When a tool exchange arm reaches the top of its stroke, two sprung pins in it must be pressed down to free its gripping fingers. This part presses them.

It goes under the end of a cast iron nose, Ø144, round the arm's Ø60 shaft. The shaft turns and slides. The nose has an open Ø80 seat with a wiper in it, and six Ø14 counterbores on Ø126. Between them the face is solid.

The pins are Ø8, 70 mm from the shaft's axis. With the arm up, its top face is 9 mm below the nose, and the pins must then stand 3 mm out of it. Each pushes with about 45 N and rubs through 60° of swing, twice in every tool change. Coolant mist is present. We need 300 a year.

Rubbing decides this part. The pins' path crosses the nose's counterbores, so they need an unbroken hard face over them. I use C45, laser-cut, hardened and ground on both sides.

The thickness follows from the arm: 9 mm of gap less 3 mm of pin gives 6 mm.

The outside matches the nose at Ø144. That covers the inner 6 mm of each 8 mm pin, which is enough for 45 N. The bore is 64 mm, 2 mm clear of the shaft all round, and it laps the Ø80 seat, so the ring also keeps the wiper in.

Three countersunk M5 screws sit on Ø98, in the solid face between seat and counterbores. Their heads end about 11 mm inside the pins' path, so nothing interrupts the sliding.

The model, in OpenSCAD:

```openscad
// Release ring.

$fn = 192;

eps = 0.01;

CLEARANCE = 5.5;  // hole for an M5 screw
NOSE_D = 144;
BORE_D = 64;
RELEASE_RING_THICK = 6;
SCREW_D = 5;
SCREW_CIRCLE_D = 98;
SCREW_COUNT = 3;
SCREW_START = 30;

module bolt_circle(d, count, start = 0) {
    for (k = [0 : count - 1])
        rotate([0, 0, start + 360 * k / count])
            translate([d / 2, 0, 0])
                children();
}

// A screw hole up from z = 0, with a 90 degree countersink at its foot.
module countersunk(d, depth) {
    head = 1.12 * d;
    hole = CLEARANCE / 2;
    rotate_extrude()
        polygon([
            [0, -eps],
            [head + eps, -eps],
            [hole, head - hole],
            [hole, depth + eps],
            [0, depth + eps]
        ]);
}

// the hard face that presses the safety pins in
module release_ring() {
    difference() {
        cylinder(h = RELEASE_RING_THICK, d = NOSE_D);
        translate([0, 0, -eps])
            cylinder(h = RELEASE_RING_THICK + 2 * eps, d = BORE_D);
        bolt_circle(SCREW_CIRCLE_D, SCREW_COUNT, SCREW_START)
            countersunk(SCREW_D, RELEASE_RING_THICK);
    }
}

release_ring();
```
